Four of these keep a 175 t nacelle from sliding on its seat while a vehicle carries it. Datum: underside of the seat flange, up positive.

- The flange is 20 thick, with a 45 hole for the pin. Under it there are 170 of free height, but no room for a wrench.
- The nacelle's yaw ring comes down on the flange. It has 45 holes in line with the flange's, at least 100 deep.
- A crane lowers the nacelle, and may be some 10 mm off.
- A stop on a ramp may push the nacelle sideways with up to 400 kN. With play in the holes, only two pins may bear.
- The weight rests on the flange, not on the pins.
- The pins stay in the seat for good. Forty a year.

Shear where flange and yaw ring meet sets the diameter. With 200 kN a pin, 40 mm gives 159 MPa. S355 yields in shear at about 190 in this size, so the margin is 1.2 with no friction counted. A thicker pin would eat the play: 40 in a 45 hole leaves 2.5 all round for the crane.

Above the flange the pin stands 60, and its last 25 taper to 20. The tip finds the hole even when the nacelle is 12 off.

In the flange the shank is 44.5, nearly filling the hole, and narrows to 40 just at the upper face. Below, a head of 56 x 20 stops against the flange and gives an edge to weld round, since no wrench gets there.

All of it is round, so it is turned from bar in two chuckings, and painted with the stand.

The model, in OpenSCAD:

```openscad
// Seat pin. It enters a bolt hole of the yaw ring. A stop on the ramp asks 400 kN: 160 MPa of shear in two pins, with no friction counted

$fn = 96;

PLATE_T = 20;
YAW_HOLE = 45;
SEAT_PIN_D = 40;
SEAT_PIN_H = 60;
SEAT_PIN_TIP = 20;
SEAT_PIN_TAPER = 25;
SEAT_PIN_HEAD_D = 56;
SEAT_PIN_HEAD_T = 20;

shank = YAW_HOLE - 0.5;
top = PLATE_T + SEAT_PIN_H;

module pin() {
    rotate_extrude()
        polygon([
            [0, -SEAT_PIN_HEAD_T],
            [SEAT_PIN_HEAD_D / 2 - 1, -SEAT_PIN_HEAD_T],
            [SEAT_PIN_HEAD_D / 2, -SEAT_PIN_HEAD_T + 1],
            [SEAT_PIN_HEAD_D / 2, -0.5],
            [SEAT_PIN_HEAD_D / 2 - 0.5, 0],
            [shank / 2, 0],
            [shank / 2, PLATE_T - 4],
            [SEAT_PIN_D / 2, PLATE_T],
            [SEAT_PIN_D / 2, top - SEAT_PIN_TAPER],
            [SEAT_PIN_TIP / 2, top],
            [0, top]
        ]);
}

pin();
```
